The drive shaft of a pool robot's track runs in two 6001 ball bearings, 12 x 28 x 8, under water. We need what holds them to the side plate, 3,000 a year.

Zero is the plate's outer face. The plate has a 22 mm hole for the shaft and four M4 threads on a 43 mm circle. The shaft is 12 mm thick, and its shoulder meets the inner bearing's ring at 0. The belt pulley turns over your part: its hollow is 51 mm wide at the narrowest, it starts at 4.5, and its hub comes to 30.2, which is to leave 0.2 of end play to the outer bearing's ring. The belt pulls at 24. Allow 250 N: 107 N of drive at the motor's peak, plus about 70 N of tension in each strand.

If both bearings sat near the plate, the belt would pull outside them and pry. Here the holder reaches into the pulley, with bearings centred at 4 and 26, so the pull at 24 falls between them. The outer one takes 20/22 of it.

It is an acetal moulding: it cannot corrode, and it is stiff enough. At its root the 34 mm tube sees 250 x 24 / 2,080 = 3 MPa. The flange is 54 across and 4 thick, which leaves 0.5 to the pulley's rim, with four 4.5 holes for the screws.

Moulded bores would not line up well enough for two bearings on one shaft, so both seats are bored afterwards to 27.9 for a press fit. Between them the bore is narrower and leaves a shoulder of about 1 mm for each bearing to stop against.

The part in CadQuery (millimetres):

```python
"""Bearing holder."""

import math
import cadquery as cq

FINE_DRAFT = 0.6
CLEAR = {2.9: 3.2, 3: 3.4, 3.5: 3.9, 4: 4.5, 4.2: 4.6, 4.8: 5.2, 5: 5.5, 6: 6.6}
HOLDER_PCD = 43
HOLDER_FLANGE = (54, 4)
HOLDER_L = 30


def tan(angle):
    return math.tan(math.radians(angle))


BEARING_6001, BEARING_PRESS = (12, 28, 8), 0.1


def holder_moulding():
    """It reaches into the pulley, so that the track pulls between its two bearings."""
    (_, od, width), (d, t) = BEARING_6001, HOLDER_FLANGE
    r, far = od / 2, HOLDER_L - width
    tube_r = od / 2 + 3
    body = (
        cq.Workplane("XZ")
        .polyline([
            (r + 0.4, 0),
            (d / 2, 0),
            (d / 2 - t * tan(FINE_DRAFT), t),
            (tube_r - t * tan(0.55), t),
            (tube_r - HOLDER_L * tan(0.55), HOLDER_L),
            (r + 0.4, HOLDER_L),
            (r - 0.25, HOLDER_L - 1),
            (r - 0.35, far),
            (r - 1.05, far),
            (r - 0.9, width),
            (r - 0.35, width),
            (r - 0.25, 1),
        ])
        .close()
        .revolve(360, (0, 0, 0), (0, 1, 0))
    )
    holes = (
        cq.Workplane("XY")
        .polarArray(HOLDER_PCD / 2, 45, 360, 4)
        .circle(CLEAR[4] / 2)
        .extrude(t)
    )
    return body.cut(holes)


_, od, width = BEARING_6001
holder = holder_moulding()
for z in (0, HOLDER_L - width):  # seats of two 6001 bearings, bored
    holder = holder.cut(
        cq.Workplane("XY", origin=(0, 0, z)).circle((od - BEARING_PRESS) / 2).extrude(width)
    )

result = holder
```
